We need 300 of these a year: the fixed half of the joint between a reactor and the sampler above it. Heights are from the analyzer's deck.

- The analyzer holds the part down on a flat seat 44 mm across.
- An 18 mm quartz tube passes up through it and ends just below 17.5 mm.
- The sampler's tube lands on the top face at 17.5 mm, on a collar 25.2 mm across. Its spigot, 21.92 mm, reaches 2 mm down inside.
- An 18 × 2 O-ring under that spigot must seal the quartz against helium at 2.5 bar.
- A hand nut, M27 × 1.5, comes down to 10 mm.

Gas lifts the joint with 95 N; the sampler adds up to 0.9 N m of bending. The deck reaches 50 °C.

Strength does not size this part: 0.9 N m on the thinnest section, between the thread's 25.2 mm core and the 22 mm socket, is about 1.4 MPa. Sealing and centring do. I turn it from 303 stainless, with thread, gland and bore in one chucking, so that the quartz tube, spigot and nut share one axis.

The socket is 22 mm across, which leaves the spigot 0.08 mm. It runs 2.9 mm deep and then closes at 45° to the 18.3 mm bore. The O-ring is trapped between that cone, the quartz and the spigot's end, so pulling the sampler down also squeezes the ring onto the glass. The squeeze is set by metal meeting metal at the top face, not by how hard someone turns the nut.

Below the thread a 2.5 mm relief lets the threading tool run out. The flange is 44 mm across and 7 mm high, which keeps it 3 mm under the nut.

The part in FreeCAD (millimetres):

```python
"""Deck fitting."""

import FreeCAD as App
import Part
from FreeCAD import Vector

FLANGE_D, FLANGE_H, FITTING_H = 44, 7, 17.5
REACTOR_THREAD = 27
REACTOR_BORE = 18.3
PILOT_D = 22
PILOT_H = 2
LAND_EDGE = 0.2
QUARTZ_D = 18
GLAND = 2.9


def section(points):
    """Half section of a turned piece, as (radius, z)."""
    corners = [Vector(r, 0, z) for r, z in points]
    return Part.Face(Part.makePolygon(corners + corners[:1]))


FITTING_NECK, FITTING_RELIEF = 24.8, 2.5
FITTING = [(REACTOR_BORE / 2, 0), (FLANGE_D / 2, 0), (FLANGE_D / 2, FLANGE_H - 2.5), (FLANGE_D / 2 - 2.5, FLANGE_H), (FITTING_NECK / 2, FLANGE_H), (FITTING_NECK / 2, FLANGE_H + FITTING_RELIEF),
           (REACTOR_THREAD / 2, FLANGE_H + FITTING_RELIEF), (REACTOR_THREAD / 2, FITTING_H - 1), (REACTOR_THREAD / 2 - 1, FITTING_H), (PILOT_D / 2 + LAND_EDGE, FITTING_H),
           (PILOT_D / 2, FITTING_H - LAND_EDGE), *[(d / 2, FITTING_H - PILOT_H - GLAND + (d - QUARTZ_D) / 2) for d in (PILOT_D, REACTOR_BORE)]]

fitting = section(FITTING).revolve(Vector(0, 0, 0), Vector(0, 0, 1), 360)

result = fitting
Part.show(result)
```
